- Forearm of a SCARA robot. It carries three motors, their belts and the vertical tool shaft.
- Datum: elbow axis, z = 0 on the underside; tool shaft at x = 275.
- Elbow gear below: 112 mm spigot, eight M5 screws on a 101 mm circle. Elbow motor above: 50 mm pilot, four M4 on 70 mm, face at z = 16.
- The gear runs in oil, and the link is its lid: a shaft seal 28 mm across and 6 mm wide from below, an M8 x 1 filler with a dipstick at x = 37.5.
- Lower shaft nut: 56 mm seat, six M4 on 64 mm, flange at z = 30.
- Plate for the upper nut at z = 84: M5 at (206, ±43) and (234, ±41), 4 mm dowels at (220, ±42).
- Motor posts, M5, at z = 16: x = 63, 103, 134.7 and 160.7, y = ±42. A 19 mm bearing at x = 198.
- At 150° of elbow travel a stop ring 58 mm across, 189 mm from the elbow, must just clear; it reaches up to z = 8.
- Push at the tool shaft 343 N. Covers close the top.
- 400 a year.

Everything stands on one floor and needs a stiff frame round it, so the link is an open tub. Sand casting in A356 forms floor, pads and walls in one piece; at 400 a year a pattern and a core suit better than a die.

The tub is 72 mm in radius at the elbow and 46 mm at the nose, with bowed flanks. Walls are 8.5 mm and the floor 8 mm. At the edge of the elbow pad, 64 mm from the elbow, the push bends it with 343 x 0.211 = 72 N m, only about 4 MPa, so stiffness and casting govern the walls.

A chamfer 24 mm high and 9 mm wide runs round the bottom. At the stop ring's height it draws the flank in by 6 mm. Without it, the link would hit the ring before 150°; with it, 3 mm remain.

Pads rise to z = 16 for motors and posts, the nose to 30 for the nut. Two cheeks reach z = 84 for the upper plate. Their inner faces and their ends are up to 76 mm high; if they stood upright, the core would tear as it leaves its box. So they have 1.2° of draft, which thickens the cheeks by 1.6 mm a face at the floor. The large pulley on the countershaft, 60.5 mm across its flanges, still clears them by 2.8 mm. A milled lip above the tub takes the covers' side screws.

The model, in CadQuery:

```python
"""Outer link."""

import math
import cadquery as cq

UP = (0, 0, 1)
DOWN = (0, 0, -1)
PLUS_X = (1, 0, 0)
PITCH = {3: 0.5, 4: 0.7, 5: 0.8, 6: 1, 8: 1.25, 10: 1.5, 12: 1.75}
LEAD_IN = 0.5
CAST_DRAFT = 1.2
STOCK = 2.5  # on cast faces that are machined


class Holes:
    def __init__(self, kind, d, depth, points, way=UP, through=False):
        self.kind = kind
        self.d = d
        self.depth = depth
        self.points = points
        self.way = way
        self.through = through


def polar(r, angle, z=0, x=0):
    return (x + r * math.cos(math.radians(angle)), r * math.sin(math.radians(angle)), z)


def lean(height, angle=CAST_DRAFT):
    return height * math.tan(math.radians(angle))


def bolt_circle(pcd, count, z, start=0, x=0):
    return [polar(pcd / 2, start + 360 * k / count, z, x) for k in range(count)]


def both_sides(points, z):
    return [(x, side * y, z) for x, y in points for side in (1, -1)]


OUTER_LENGTH = 275
ELBOW_MOTOR_PCD, ELBOW_MOTOR_PILOT = 70, 50
ELBOW_GEAR_PCD = 75
PLUG_D = 8
HTD3_PITCH = 3
LIFT_BELT = (188, 60, 60)  # teeth of the belt, driver and driven pulley
FIRST_BELT = (76, 20, 60)


def pitch_radius(teeth):
    return teeth * HTD3_PITCH / (2 * math.pi)


def centres(teeth, driver, driven):
    """Distance between the two pulleys at which the belt is taut."""
    small, large = pitch_radius(driver), pitch_radius(driven)
    length = distance = teeth * HTD3_PITCH
    for _ in range(30):
        lean = math.asin((large - small) / distance)
        distance = (length - math.pi * (small + large) - 2 * lean * (large - small)) / (2 * math.cos(lean))
    return distance


ELBOW_SEAL = (17, 28, 6)
BEVEL_H = 24
BEVEL_W = 9
TAIL_R, NOSE_R, NOSE_X, FLANK_R = 72, 46, 281, 900
TUB_H = 62
BOSS_D = 62
BOSS_H = 14
TUB_WALL, TUB_FLOOR, PAD_Z, LIP_INSET, LIP_Z, CHEEK_Y = 8.5, 8, 16, 4.2, 84, 34
COVER_SCREW_Z, NOSE_SCREW_Z = 76, 56
NOSE_HOLE = Holes("tap", 4, TUB_WALL + 0.5, [(NOSE_X + NOSE_R - lean(TUB_H - NOSE_SCREW_Z - 4), 0, NOSE_SCREW_Z)], PLUS_X, True)  # for a camera bracket; a screw blanks it
ELBOW_HOUSING_D, ELBOW_RECESS, ELBOW_HOUSING_PCD = 112, 2, 101
RING_D = 56
RING_FLANGE_D = 72
RING_PCD = 64
SPLINE_SEAT = 30
LIFT_MOTOR_X = OUTER_LENGTH - centres(*LIFT_BELT)
COUNTER_X = 198  # a countershaft, with one belt from the roll motor and another to the tool shaft
ROLL_MOTOR_X = COUNTER_X - centres(*FIRST_BELT)
SMALL_BEARING = (6, 19, 6)
POST_Y = 42
LIFT_POST_X = 20
ROLL_POST_X = 13
PLATE_SCREWS = [(206, 43), (234, 41)]
PLATE_DOWELS = [(220, 42)]


def motor_posts(half_span, x=0, z=0):
    return both_sides([(x - half_span, POST_Y), (x + half_span, POST_Y)], z)


def flank_centre():
    """Centre of the arc that touches tail and nose on the link's +y side."""
    to_tail, to_nose = FLANK_R - TAIL_R, FLANK_R - NOSE_R
    x = (to_tail**2 - to_nose**2 + NOSE_X**2) / (2 * NOSE_X)
    return cq.Vector(x, -math.sqrt(to_tail**2 - x**2), 0)


def cover_screw_spots(xs, inset):
    """Point and outward normal on both flanks, at each x."""
    spots = []
    for x in xs:
        centre, r = (flank_centre(), FLANK_R) if x > 0 else (cq.Vector(0, 0, 0), TAIL_R)
        nx = (x - centre.x) / r
        ny = math.sqrt(1 - nx**2)
        for side in (1, -1) if ny else (1,):
            spots.append(((centre.x + nx * (r - inset), side * (centre.y + ny * (r - inset)), COVER_SCREW_Z), (nx, side * ny, 0)))
    return spots


FRONT_SCREWS_X, REAR_SCREWS_X = (10, 256), (-11, -TAIL_R)
LIP_HOLES = [Holes("tap", 4, 6, [p], n, True) for p, n in cover_screw_spots(FRONT_SCREWS_X + REAR_SCREWS_X, LIP_INSET)]
OUTER_HOLES = {
    "gear seat": Holes("seat", ELBOW_HOUSING_D, ELBOW_RECESS, [(0, 0, 0)], DOWN),
    "seal seat": Holes("seat", ELBOW_SEAL[1], ELBOW_SEAL[2], [(0, 0, ELBOW_RECESS)], DOWN),
    "shaft way": Holes("pocket", 22, 6, [(0, 0, ELBOW_RECESS + ELBOW_SEAL[2])], DOWN),
    "gear": Holes("drill", 5.5, PAD_Z + STOCK - ELBOW_RECESS, bolt_circle(ELBOW_HOUSING_PCD, 8, ELBOW_RECESS, 22.5), DOWN, True),
    "drains": Holes("drill", 5.5, TUB_FLOOR, [(76, 22, 0), (76, -22, 0), (224, 0, 0)], DOWN, True),
    "quill way": Holes("pocket", 46, 28, [(OUTER_LENGTH, 0, -BOSS_H)], DOWN),
    "motor land": Holes("pocket", 113, STOCK, [(0, 0, PAD_Z + STOCK)]),
    "motor seat": Holes("seat", ELBOW_MOTOR_PILOT, 3.5, [(0, 0, PAD_Z)]),
    "motor": Holes("tap", 4, 8.5, bolt_circle(ELBOW_MOTOR_PCD, 4, PAD_Z, 45)),
    "earth": Holes("tap", 4, 8, [(-37, 0, PAD_Z)]),
    "filler": Holes("tap", PLUG_D, PAD_Z - ELBOW_RECESS, [(ELBOW_GEAR_PCD / 2, 0, PAD_Z)], UP, True),
    "post lands": Holes("pocket", 21, STOCK, motor_posts(LIFT_POST_X, LIFT_MOTOR_X, PAD_Z + STOCK) + motor_posts(ROLL_POST_X, ROLL_MOTOR_X, PAD_Z + STOCK)),
    "lift posts": Holes("tap", 5, 10, motor_posts(LIFT_POST_X, LIFT_MOTOR_X, PAD_Z)),
    "roll posts": Holes("tap", 5, 10, motor_posts(ROLL_POST_X, ROLL_MOTOR_X, PAD_Z)),
    "counter land": Holes("pocket", 36, STOCK, [(COUNTER_X, 0, PAD_Z + STOCK)]),
    "counter seat": Holes("seat", SMALL_BEARING[1], SMALL_BEARING[2], [(COUNTER_X, 0, PAD_Z)]),
    "counter relief": Holes("pocket", 15, 1, [(COUNTER_X, 0, PAD_Z - SMALL_BEARING[2])]),
    "spline land": Holes("pocket", RING_FLANGE_D + 2, STOCK, [(OUTER_LENGTH, 0, SPLINE_SEAT + STOCK)]),
    "spline seat": Holes("seat", RING_D, 20, [(OUTER_LENGTH, 0, SPLINE_SEAT)]),
    "spline": Holes("tap", 4, 8, bolt_circle(RING_PCD, 6, SPLINE_SEAT, 0, OUTER_LENGTH)),
    "plate": Holes("tap", 5, 12, both_sides(PLATE_SCREWS, LIP_Z)),
    "dowels": Holes("ream", 4, 8, both_sides(PLATE_DOWELS, LIP_Z)),
}


def boss(d, height, x=0, y=0):
    """A cast boss, d across at its top."""
    return cq.Solid.makeCone(d / 2 + lean(height, 3), d / 2, height, cq.Vector(x, y, 0))


def block(x0, x1, y0, y1, z0, z1):
    return cq.Workplane("XY", origin=(x0, y0, z0)).box(x1 - x0, y1 - y0, z1 - z0, centered=False)


def pilot_hole(holes):
    """Diameter and depth of the drill that opens a hole."""
    if holes.kind == "tap":
        return round(holes.d - PITCH[holes.d] + 0.01, 1), holes.depth + 2.5 * PITCH[holes.d]
    return holes.d - 0.2, holes.depth + 1


def cut_holes(body, *sets):
    for holes in sets:
        d, depth = holes.d, holes.depth
        wall = [(d, 0), (d, -depth)]
        if holes.kind == "seat":
            wall[:1] = [(d + 2 * LEAD_IN, 0), (d, -LEAD_IN)]
        tip = 0
        if holes.kind in ("tap", "ream") and not holes.through:
            pilot, reach = pilot_hole(holes)
            wall += [(pilot, -depth), (pilot, -reach)]
            tip = lean(pilot / 2, 20)
        profile = [(0, wall[-1][1] - tip), *reversed(wall), (0, 0)]
        cutter = (
            cq.Workplane("XZ")
            .polyline([(across / 2, z) for across, z in profile])
            .close()
            .revolve(360, (0, 0), (0, 1))
            .val()
        )
        places = [cq.Location(cq.Plane(cq.Vector(*p), None, cq.Vector(*holes.way))) for p in holes.points]
        body = body.cut(cq.Compound.makeCompound([cutter.moved(place) for place in places]), clean=False)
    return body.clean()


def outer_plan(inset, z):
    """A round tail and a narrow nose, joined by bowed flanks."""
    centre, r = flank_centre(), FLANK_R - inset
    flank = [centre + (cq.Vector(x, 0, 0) - centre).normalized() * r for x in (0, NOSE_X / 2, NOSE_X)]
    tail, crown, nose = [(p.x, p.y) for p in flank]
    tail2, crown2, nose2 = [(p.x, -p.y) for p in flank]
    return (
        cq.Workplane("XY", origin=(0, 0, z))
        .moveTo(*tail2)
        .threePointArc(crown2, nose2)
        .threePointArc((NOSE_X + NOSE_R - inset, 0), nose)
        .threePointArc(crown, tail)
        .threePointArc((inset - TAIL_R, 0), tail2)
        .close()
    )


def tub_loft(*sections):
    """A ruled loft through (inset, z) plans, rounded at its foot."""
    wires = [outer_plan(inset, z).val() for inset, z in sections]
    return cq.Workplane(obj=cq.Solid.makeLoft(wires, True)).edges("<Z").fillet(3)


def tub_skin():
    return (
        tub_loft((BEVEL_W, 0), (lean(TUB_H - BEVEL_H), BEVEL_H), (0, TUB_H))
        .union(outer_plan(LIP_INSET, TUB_H).extrude(LIP_Z - TUB_H))  # the lip is milled to size
        .union(cq.Workplane(obj=cq.Solid.makeCone(BOSS_D / 2 - 1, BOSS_D / 2, BOSS_H, cq.Vector(OUTER_LENGTH, 0, -BOSS_H))))
    )


def tub_room():
    """The inside of the tub with its pads, and the cheeks of the nut housing"""
    top = LIP_Z + STOCK + 1
    room = (
        tub_loft((TUB_WALL + 5.5, TUB_FLOOR), (TUB_WALL + 0.5, BEVEL_H), (TUB_WALL, top))
        .cut(block(-TAIL_R, 0, -TAIL_R, TAIL_R, 0, PAD_Z + STOCK))
        .cut(cq.Workplane("XY").circle(TAIL_R - 8).extrude(PAD_Z + STOCK))
    )
    for x, y, z in OUTER_HOLES["post lands"].points:
        room = room.cut(boss(16, z, x, y))
    room = room.cut(boss(32, PAD_Z + STOCK, COUNTER_X))
    room = room.cut(block(OUTER_LENGTH - 40, NOSE_X + NOSE_R, -TAIL_R, TAIL_R, 0, SPLINE_SEAT + STOCK))
    foot = lean(LIP_Z)  # the cheeks widen downward from LIP_Z, so that the core leaves its box whole
    x0, x1, y, r = 196 - foot, 244 + foot, CHEEK_Y - foot, 6 + foot
    cheek = (
        cq.Workplane("XY")
        .moveTo(x0, TAIL_R)
        .lineTo(x0, y + r)
        .tangentArcPoint((r, -r))
        .lineTo(x1 - r, y)
        .tangentArcPoint((r, r))
        .lineTo(x1, TAIL_R)
        .close()
        .extrude(top, taper=CAST_DRAFT)
    )
    return room.cut(cheek).cut(cheek.mirror("XZ"))


link = tub_skin().cut(tub_room())
result = cut_holes(link, *OUTER_HOLES.values(), *LIP_HOLES, NOSE_HOLE)
```
